Design a claw hand for a posable toy robot; it closes the end of a hollow forearm and holds nothing. Positions are forward from the cuff's mouth. The cuff's bore is a rounded triangle, corner down, of 21.85 mm mean radius with 1.8 mm lobes. It widens behind a lip that ends about 5.5 mm inside, and ribs stand 7.3 mm inside. The cuff is in two halves that close round the hand. A coloured palm disc, 17.3 mm across with a 19.9 mm flange at its back, comes in from behind and shows at the front. Children of 3 and up will pull the hand with up to 90 N, fall on it and chew it. The same hand should serve left and right arms: 120,000 a year.

Since the cuff closes round the hand, a flange can hold it without screw or glue. It is 1.2 mm wide and 1.4 mm thick, and sits between the cuff's lip and ribs. Its root is about 136 mm long, so 90 N shears it with 90 / (136 × 1.4) = 0.5 MPa. The triangular neck stops it from turning.

Three claws stand on the triangle's corners, 17 mm forward. They taper from 12.4 to 5.6 mm across, have round tips, and flow into the palm with a 2.5 mm fillet, so that nothing is sharp and no crack starts at their roots. They are hollow like the rest, with a wall of about 1.5 mm, which avoids sink marks.

The palm has a 17.4 mm hole with a seat behind it for the disc's flange. The hand is symmetrical left to right, so one ABS moulding serves both arms. The gate is on the flange, out of sight.

CAD program (build123d, mm):

```python
"""Hand."""

from functools import cache
from math import cos, radians, sin, tan
from build123d import *

WALL = 1.5
FINE_DRAFT = 0.6  # degrees, peg's default; the palm's hole is straight
LOBE = 1.8  # how far the three corners of cuff and hand stand out of the round
HAND_R = 21.7
HAND = [(-7.1, HAND_R, 1), (-4.6, 21.64, 1), (-2.1, 21.57, 1), (0.5, 21.45, 1), (3, 20.9, 0.97), (5.4, 19.6, 0.88), (7.4, 17.2, 0.7), (8.9, 14.2, 0.45), (10, 10.5, 0.15)]
CLAW_AT, CLAW_ROOT, CLAW_TIP, CLAW_HEIGHT, CLAW_BLEND = 16.4, 6.2, 2.8, 17, 2.5
PALM_D = 17.4
HAND_FLANGE = (1.2, 1.4)  # width, thickness


def peg(x, y, d, tip, root, draft=FINE_DRAFT):
    """A round post or core pin, d across at its tip and thickening toward its root."""
    length, place = abs(root - tip), Plane((x, y, tip), x_dir=(0.6, 0.8, 0), z_dir=(0, 0, root - tip))
    if not draft:
        return Solid.make_cylinder(d / 2, length, place)
    return Solid.make_cone(d / 2, d / 2 + length * tan(radians(draft)), length, place)


def turned(profile, x=0, y=0):
    """A profile of (radius, z) revolved about an upright axis."""
    section = Face(Wire.make_polygon([(0.6 * r, 0.8 * r, z) for r, z in profile]))
    return Pos(x, y) * Solid.revolve(section, 360, Axis.Z)


def polar(radius, angle, about=(0, 0)):
    return about[0] + radius * cos(radians(angle)), about[1] + radius * sin(radians(angle))


def ring(points):
    return Wire([Edge.make_spline(points, periodic=True, parameters=list(range(len(points) + 1)))])


def three_lobed(radius, share, first=0):
    """The rounded triangle of cuff and hand, with a corner toward -y."""
    points = []
    for k in range(24):
        a = radians(first + 15 * k)
        reach, swing = radius + share * LOBE * sin(3 * a), 3 * share * LOBE * cos(3 * a)
        points.append(Vector(reach * cos(a) - swing * sin(a), reach * sin(a) + swing * cos(a)))
    return ring(points)


def shrunk(rows, wall):
    """Rows of (place, sizes ...) moved inward, square to their own slope."""
    moved = []
    for k, row in enumerate(rows):
        a, b = rows[max(k - 1, 0)], rows[min(k + 1, len(rows) - 1)]
        normal = Vector(a[1] - b[1], b[0] - a[0]).normalized() * (1 if rows[-1][0] > rows[0][0] else -1)
        moved.append((row[0] - wall * normal.X, row[1] - wall * normal.Y, *row[2:]))
    return moved


@cache
def hand_skin(wall=0):
    """The hand's cap with its three claws; z is forward from the cuff."""
    rows = [(z - 3 * (k == 0) * bool(wall), r, share) for k, (z, r, share) in enumerate(shrunk(HAND, wall))]
    cap = Solid.make_loft([Pos(0, 0, z) * three_lobed(r, share) for z, r, share in rows])
    with BuildPart() as claw:
        with Locations((0, 0, 2 - wall)):
            Cone(CLAW_ROOT - wall, CLAW_TIP - wall * 0.85, CLAW_HEIGHT - 2, align=(Align.CENTER, Align.CENTER, Align.MIN))
        fillet(claw.edges().sort_by(Axis.Z)[-1], (CLAW_TIP - wall * 0.85) * 0.9)
    with BuildPart() as skin:
        add([cap, *(Pos(*polar(CLAW_AT, a)) * claw.part for a in (30, 150, 270))])
        if not wall:
            fillet(skin.faces().filter_by(GeomType.CONE).edges().filter_by(GeomType.BSPLINE), CLAW_BLEND)
    return skin.part


def lobed_prism(radius, z0, z1, first=0):
    return Solid.extrude(Face(Pos(0, 0, z0) * three_lobed(radius, 1, first)), (0, 0, z1 - z0))


PALM_SEAT = HAND[-1][0] - 2.6

root, width = HAND[0][0], HAND_FLANGE[0]
with BuildPart() as hand:
    add(hand_skin())
    add(lobed_prism(HAND_R + width, root, root + HAND_FLANGE[1]))
    add(hand_skin(WALL), mode=Mode.SUBTRACT)
    add(turned([(0, PALM_SEAT), (PALM_D / 2 + 2, PALM_SEAT), (PALM_D / 2 + 2, HAND[-1][0] - 0.8), (0, HAND[-1][0] - 0.8)]))  # seat of the palm disc
    add(peg(0, 0, PALM_D, 5, 12, 0), mode=Mode.SUBTRACT)

result = hand.part
```
